In each pole of a 415 V breaker, current leaves the trip coil through a stationary contact, and when the contacts part, the arc has to run from there up to a stack of splitter plates. Zero is the centre of the upper face of a silver tip, 3 mm long and 4 wide, to be brazed on underneath: the moving arm presses up on the tip with 3.8 N, a 4.2 mm housing post crosses with its axis 3.1 mm above, and the coil's flat wire tail comes down to 4 mm above with its front face 3.3 mm ahead. The first splitter plate's front face is directly above zero, from 12.5 to 28.5 mm up, the coil's back is 2.45 mm ahead from 8.8 to 23 mm up, and ceramic cheeks stand 8.4 mm apart; it carries 8 A and faults fed by 25 kA, and 600,000 are needed yearly.

Coil connection, contact seat and arc horn form one current path, so I make them from one copper strip, 8 × 1 mm, bent on the multi-slide. There is then no joint behind the tip for the arc to stop at. The width leaves 0.2 mm to each cheek.

A short leg stands in front of the coil's tail, which overlaps it by 2.5 mm for welding. The strip then turns back under the post. The flat there is 4.25 mm long between its bends, enough for the 3 mm tip, and it rests against the post, so the arm's 3.8 N doesn't bend the copper.

Behind the tip the strip folds up and forward round the post, 0.1 mm clear of it, and straightens into the horn. The horn stands 1.1 mm before the first plate and 0.35 mm behind the coil, and runs beside the plates for 14.5 of their 16 mm.

Each bend's inside radius is 1 mm.

The model, in CadQuery:

```python
"""Fixed contact. x runs across the strip, y to the back, z up; the brief's zero is at (0, -22.5, -11)."""

import math

import cadquery as cq

PIVOT = (-44, -12.5)
CONTACT = (21.5, 0.5)
MAGNET_Y = -31.5
COIL_D = 13.1
COIL_WIRE = (1.7, 0.85)  # flat: wide, thick
HORN_T, HORN_W = 1, 8
TIP_Z = PIVOT[1] + CONTACT[1]
LEG_Y = MAGNET_Y + COIL_D / 2 - COIL_WIRE[1] - HORN_T / 2
FIXED_CONTACT = [(LEG_Y, -4.5), (LEG_Y, TIP_Z + 1.5), (-18, TIP_Z + 1.5), (-24.1, 0.5), (-24.1, 16)]


def side(path, distance):
    """The path moved to its left by that distance, with sharp corners."""
    normals = []
    for (y0, z0), (y1, z1) in zip(path, path[1:]):
        length = math.hypot(y1 - y0, z1 - z0)
        normals.append(((z0 - z1) / length, (y1 - y0) / length))
    normals = [normals[0], *normals, normals[-1]]
    points = []
    for (y, z), (a, b), (c, d) in zip(path, normals, normals[1:]):
        scale = distance / (1 + a * c + b * d)
        points.append((y + scale * (a + c), z + scale * (b + d)))
    return points


left = side(FIXED_CONTACT, HORN_T / 2)
right = side(FIXED_CONTACT, -HORN_T / 2)

# from the coil's tail round the tip to the arc horn
contact = cq.Workplane("YZ").polyline(left + right[::-1]).close().extrude(HORN_W / 2, both=True)

# the path bends left twice, then right
inside = [left[1], left[2], right[3]]
outside = [right[1], right[2], left[3]]
for corners, radius in ((inside, HORN_T), (outside, 2 * HORN_T)):
    for y, z in corners:
        contact = contact.edges(cq.selectors.NearestToPointSelector((0, y, z))).fillet(radius)

result = contact
```
